Two folding blades of a drone's propeller turn on pivot screws in a holder. This piece lies on the holder and supports the screws' upper ends.

Measured in mm from the rotor's axis:
- pivot screws at (±24, 0) with 3.98 mm shoulders, which must not rattle
- M3 screws through cap and holder at (0, ±7)
- the holder below is a 20 mm wide strip with round ends about the pivots, and a 22 mm disc in the middle with 6 mm radii where they meet
- the pivot shoulder leaves 2.5 mm for the cap's thickness
- each blade pulls outward with 1.3 kN at 5,500 rpm, half of it on this piece

Eight go on each aircraft, 800 a year. It is used outdoors.

The two blades pull in opposite directions, so the cap is a tie with 650 N in it. Its weakest section is across the middle, where the holes leave 22 − 6 − 2 × 3.4 = 9.2 mm of width: 650/(9.2 × 2.5) = 28 MPa. Aluminium 6061-T6 sheet of 2.5 mm carries that easily, and bearing at each pivot is 650/(4 × 2.5) = 65 MPa.

A flat plate suits laser cutting. A cut edge is too rough for a pivot, so the two pivot holes are reamed to 4.03 mm, which leaves 0.05 mm on the shoulder. The M3 holes are 3.4 mm, so the pivot screws and not these set the cap's position.

The outline repeats the holder's, so no edge overhangs it. A 6 mm hole lies on the axis. The finished cap is anodised.

CAD program (CadQuery, mm):

```python
"""Blade cap."""

import cadquery as cq

M3_CLEAR = 3.4
SHAFT_D = 6
BELL_HUB = 22
HOLDER_SCREW_Y = 7
BLADE_PIVOT, BLADE_PIN = 24, 4
ROOT_R = 10
HOLDER_W = 2 * ROOT_R
CAP_T = 2.5
CAP_HOLE = BLADE_PIN + 0.03

hub = cq.Workplane("XY").circle(BELL_HUB / 2).extrude(CAP_T)

# The corners at which a lug leaves the hub's circle
inside_corners = cq.selectors.BoxSelector(
    (-BELL_HUB / 2, -BELL_HUB / 2, 0), (BELL_HUB / 2, BELL_HUB / 2, CAP_T)
)

result = (
    cq.Workplane("XY")
    .slot2D(2 * BLADE_PIVOT + HOLDER_W, HOLDER_W)
    .extrude(CAP_T)
    .union(hub)
    .edges("|Z")
    .edges(inside_corners)
    .fillet(6)
    .faces(">Z")
    .workplane(origin=(0, 0, CAP_T))
    .hole(SHAFT_D)
    .pushPoints([(0, HOLDER_SCREW_Y), (0, -HOLDER_SCREW_Y)])
    .hole(M3_CLEAR)
    .pushPoints([(BLADE_PIVOT, 0), (-BLADE_PIVOT, 0)])
    .hole(CAP_HOLE)
)
```
